Each track of a firefighting robot is driven by a shaft that leaves the hull through this part, which carries its bearings. 200 a year.

All z are outward from the hull wall's outer face, on the shaft's axis.
- The wall is 6 mm thick, with a 90.4 mm hole and four M10 screws on a 115 mm circle, which reach the gearbox behind it.
- The gearbox's 71.9 mm pilot ends at z -2.2 and retains the inner bearing.
- Two bearings 35 × 72 × 17 start at z -2 and 66; a collar on the shaft spaces them.
- A shaft seal 35 × 52 × 7 sits outside them.
- The belt pulls up to 4.1 kN across the shaft at z 119.
- A hollow drum turns round the outer end: 128.8 mm inside from z 61, closed at z 99.
- Mud, hose water and heat from fires; no water may enter the hull.

With 4.1 kN at z 119 and bearing centres at 6.5 and 74.5, the outer bearing carries 4.1 × 112.5 / 68 = 6.8 kN. Alignment of the two seats matters most, so both share one straight 72 mm bore, turned in one chucking with the spigot and the flange face.

I choose C45 steel. It expands with the bearing rings, so the tight seats stay tight near a fire, where aluminium would let go.

The body is 88 mm across, with an 8 mm wall. Beside the flange it sees 6.8 kN × 62.5 mm, only about 12 MPa, so it is stiff. It ends at z 94, 5 mm short of the drum's web.

The flange is 142 mm across and 12 mm thick. A face groove outside the screws holds a 2 mm O-ring against the wall. The screw holes are 10.5 mm, close enough to centre bonded seals under the heads. The shaft seal's seat is bored into the outer end, beyond the shoulder that stops the outer bearing.

The model, in CadQuery:

```python
"""Bearing housing."""

import cadquery as cq

TIGHT = 0.006
SEALED = {8: (8.4, 14, 1), 10: (10.5, 16, 1.5), 16: (16.5, 24, 1.5)}  # the fine clearance hole under a bonded seal, and the seal's outside and thickness

SIDE_T = 6
DRIVE_BEARING, DRIVE_SEAL = (35, 72, 17), (35, 52, 7)  # 6207
HUB_FLANGE_R, HUB_FLANGE_T, HUB_SPIGOT_D, HUB_END = 71, 12, 90, 94  # the bearing housing, from the hull's outer face
HUB_SCREWS = (57.5, 45, 360, 4)  # radius, start angle, sweep, count
DRIVE_BEARINGS_Z = (-2, 66)

HUB_SEAT_END = DRIVE_BEARINGS_Z[1] + DRIVE_BEARING[2]
HUB_SEAL_R, HUB_SEAL_GROOVE = 67, (3, 1.5)  # a face groove for a 2 mm cord, outside the screws


def make_bearing_housing():
    bore_r = DRIVE_BEARING[1] / 2 - TIGHT
    spigot_r = HUB_SPIGOT_D / 2
    seal_r = DRIVE_SEAL[1] / 2
    bottom = -SIDE_T + 0.3

    # The half section (radius, z)
    housing = (
        cq.Workplane("XZ")
        .moveTo(bore_r + 0.8, bottom)
        .lineTo(spigot_r - 0.8, bottom)
        .lineTo(spigot_r, bottom + 0.8)
        .lineTo(spigot_r, 0)
        .lineTo(HUB_FLANGE_R - 0.5, 0)
        .lineTo(HUB_FLANGE_R, 0.5)
        .lineTo(HUB_FLANGE_R, HUB_FLANGE_T - 1)
        .lineTo(HUB_FLANGE_R - 1, HUB_FLANGE_T)
        .lineTo(44 + 2, HUB_FLANGE_T)
        .tangentArcPoint((44, HUB_FLANGE_T + 2), relative=False)
        .lineTo(44, HUB_END - 1.5)
        .lineTo(44 - 1.5, HUB_END)
        .lineTo(seal_r + 0.8, HUB_END)
        .lineTo(seal_r, HUB_END - 0.8)
        .lineTo(seal_r, HUB_END - DRIVE_SEAL[2])
        .lineTo(23, HUB_END - DRIVE_SEAL[2])
        .lineTo(23, HUB_SEAT_END + 1.5)
        .lineTo(32, HUB_SEAT_END + 1.5)
        .lineTo(32, HUB_SEAT_END)
        .lineTo(bore_r, HUB_SEAT_END)
        .lineTo(bore_r, bottom + 0.8)
        .close()
        .revolve(360, (0, 0), (0, 1))
    )

    groove = (
        cq.Workplane("XY")
        .circle(HUB_SEAL_R + HUB_SEAL_GROOVE[0] / 2)
        .circle(HUB_SEAL_R - HUB_SEAL_GROOVE[0] / 2)
        .extrude(HUB_SEAL_GROOVE[1])
    )
    screw_holes = (
        cq.Workplane("XY", origin=(0, 0, -1))
        .polarArray(*HUB_SCREWS)
        .circle(SEALED[10][0] / 2)
        .extrude(HUB_FLANGE_T + 2)
    )
    return housing.cut(groove).cut(screw_holes)


result = make_bearing_housing()
```
